Needed: 40,000 a year, two for each spokeshave. Turned by the fingers, the nut travels along a fixed stud and moves one side of the blade, both forward and back.

Datum: the stud's axis, and along it the centre of the blade's slot.
- Stud: No. 12-28 (5.49 × 0.907 mm).
- Blade: parallel to the stud, between 5.5 and 7.3 mm from its axis. The cross slot is 2.75 mm wide at its middle and 11.8 mm long. Behind the slot the blade extends up to 7.4 mm over the nut.
- The nut must engage the slot without standing above the blade, and lose no more than a third of a turn on reversal.
- Boss end: 10.3 mm ahead; the nut moves up to 6.75 mm toward it.
- The second stud is 35.5 mm away, and fingers must fit between the nuts.
- Damp hands.

A spool shape answers the brief: a collar for the blade, a neck beneath it and a head for the fingers.

The collar is 14 mm across, so it stands 1.5 mm into the 1.8 mm blade. At 2.5 mm thick it has 0.25 mm of play, or 0.28 of a turn. The neck is 7.5 mm across. It passes 1.75 mm under the blade and keeps 1 mm of wall round the thread. Its 8 mm length puts the head 1.9 mm behind the blade's end.

The head is 14.5 mm across, which leaves 21 mm between the two nuts. It has a diamond knurl and a shallow crown.

Free-cutting steel 11SMnPb30 is turned, knurled, drilled and tapped from bar in one chucking. Collar and thread then share an axis, and the collar's depth in the slot stays the same as the nut turns. The thread runs right through. Nickel plating protects the knurl from sweat.

The part in CadQuery (millimetres):

```python
"""Adjusting nut. Z runs back along the stud's axis from the collar's front face, 1.25 mm ahead of the slot's centre."""

import math
import cadquery as cq

STUD_D = 5.49
COLLAR_D, COLLAR_T, NECK_D, NECK_L = 14, 2.5, 7.5, 8
NUT_D, NUT_HEAD_H, CROWN_R, CROWN_D = 14.5, 4.8, 18, 6.5
CROWN_CENTRE = math.sqrt(CROWN_R ** 2 - NUT_D ** 2 / 4)  # under the top of the knurl
NUT_L = COLLAR_T + NECK_L + NUT_HEAD_H - CROWN_CENTRE + math.sqrt(CROWN_R ** 2 - CROWN_D ** 2 / 4)
KNURL_TEETH, KNURL_ANGLE, KNURL_DEPTH = 32, 30, 0.35
BREAK = 0.3  # chamfer on the front edges of the knurled head and the collar


def knurl(d, middle, height, hand):
    """One hand of the vee grooves of a diamond knurl."""
    angle = math.radians(hand * KNURL_ANGLE)
    plane = cq.Plane(origin=(d / 2, 0, middle), xDir=(1, 0, 0), normal=(0, -math.sin(angle), math.cos(angle)))
    groove = (
        cq.Workplane(plane)
        .workplane(offset=-0.7 * height)
        .polygon(4, 2 * KNURL_DEPTH)
        .extrude(1.4 * height)
        .val()
    )
    return cq.Compound.makeCompound(
        [groove.rotate((0, 0, 0), (0, 0, 1), 360 * k / KNURL_TEETH) for k in range(KNURL_TEETH)]
    )


bore, collar, neck, rim, head = STUD_D / 2, COLLAR_D / 2, NECK_D / 2, NUT_D / 2, COLLAR_T + NECK_L
crown_mid = (rim + CROWN_D / 2) / 2
nut = (
    cq.Workplane("XZ")
    .polyline([
        (CROWN_D / 2, NUT_L), (bore, NUT_L), (bore, 0), (collar - BREAK, 0), (collar, BREAK), (collar, COLLAR_T),
        (neck, COLLAR_T), (neck, head), (rim - BREAK, head), (rim, head + BREAK), (rim, head + NUT_HEAD_H),
    ])
    .threePointArc(
        (crown_mid, head + NUT_HEAD_H - CROWN_CENTRE + math.sqrt(CROWN_R ** 2 - crown_mid ** 2)),
        (CROWN_D / 2, NUT_L),
    )
    .close()
    .revolve(360, (0, 0, 0), (0, 1, 0))
)
for hand in (1, -1):
    nut = nut.cut(knurl(NUT_D, head + NUT_HEAD_H / 2, NUT_HEAD_H, hand))

result = nut
```
